The torch cleaning unit of a welding robot stands on a small table at the end of two level arms. I need the upright that joins the arms to the table.

Datum is the table's underside, which is flat steel 10 mm thick. The arms are 50 mm square steel tubes with 5 mm walls, one above the other. They end against the upright from one side, with centre lines 112 and 238 mm below the datum. Cleaner and table weigh about 11 kg, centred 87 mm to the side of the upright. Somebody will lean on the cleaner's top, so allow 300 N sideways at 246 mm above the datum. Spatter, dust, painted steel all round. Volume is 400 a year.

The neighbours are all mild steel and stay together for good, so a piece of S235 square tube, sawn to length and welded, is the cheapest answer. It is the same 50 × 5 mm section as the arms. Their faces come flush, and equal walls take the weld evenly.

Strength is no issue. 300 N at 333 mm above the upper arm's top edge is 100 N m, the cleaner's overhang adds 9, and 109,000 / 11,300 mm³ (the tube's rounded corners allowed for) is about 10 MPa.

The length is 283 mm. The top end butts square against the table. The lower end runs 20 mm past the underside of the lower arm, which leaves room for a seam there. There are no holes. The cut ends are tumbled so that they don't catch hands, and the post is painted with the finished bracket.

The model, in build123d:

```python
"""Station post. It stands on z = 0 with its lower end; the table's underside, the brief's datum, is at z = 283.

POST_FROM and POST_TO are heights from the robot's mounting face, and only their difference counts here.
"""

from build123d import *

LEAD = 0.5
TAP_DRILL = {3: 2.5, 4: 3.3, 5: 4.2, 6: 5, 8: 6.8, 10: 8.5, 12: 10.2, 16: 14, 20: 17.5}


def machined(cuts):
    """The metal that these features take away."""
    solids = []
    for cut in cuts:
        if isinstance(cut.size, tuple):
            with BuildSketch() as outline:
                RectangleRounded(*cut.size)
            tool = Solid.extrude(outline.face(), (0, 0, cut.height))
        else:
            r, h, core = cut.size / 2, cut.height, cut.spigot / 2
            foot = [(0, -cut.run_out), (TAP_DRILL[cut.size] / 2, -cut.run_out), (TAP_DRILL[cut.size] / 2, 0)] if cut.run_out else [(core, 0)]
            mouth = [(r, h - LEAD), (r + LEAD, h)] if cut.kind == "seat" else [(r, h)]
            tool = turned([*foot, (r, 0), *mouth, (core, h)], 0)
        solids.append(cut.floor * tool)
    return solids


def eased(profile, edge):
    """A profile of (radius, z), drawn anticlockwise, with its square outside corners chamfered."""
    out = []
    for a, b, c in zip(profile[-1:] + profile[:-1], profile, profile[1:] + profile[:1]):
        u, v = (Vector(b) - Vector(a)), (Vector(c) - Vector(b))
        square = edge and b[0] > 0 and u.normalized().cross(v.normalized()).Z > 0.99 and min(u.length, v.length) > 2 * edge
        out += [tuple(Vector(b) - u.normalized() * edge)[:2], tuple(Vector(b) + v.normalized() * edge)[:2]] if square else [b]
    return out


def turned(profile, edge=LEAD):
    """A body of revolution about z."""
    return Solid.revolve(Face(Wire.make_polygon([(r, 0, z) for r, z in eased(profile, edge)])), 360, Axis.Z)


BAR = 50
BAR_WALL = 5
BAR_R = 7.5
POST_FROM = -268
POST_TO = 15
length = POST_TO - POST_FROM
cuts = ()

with BuildPart() as bar:
    with BuildSketch():
        RectangleRounded(BAR, BAR, BAR_R)
        RectangleRounded(BAR - 2 * BAR_WALL, BAR - 2 * BAR_WALL, BAR_R - BAR_WALL, mode=Mode.SUBTRACT)
    extrude(amount=length)
    if cuts:
        add(machined(cuts), mode=Mode.SUBTRACT)

result = bar.part
```
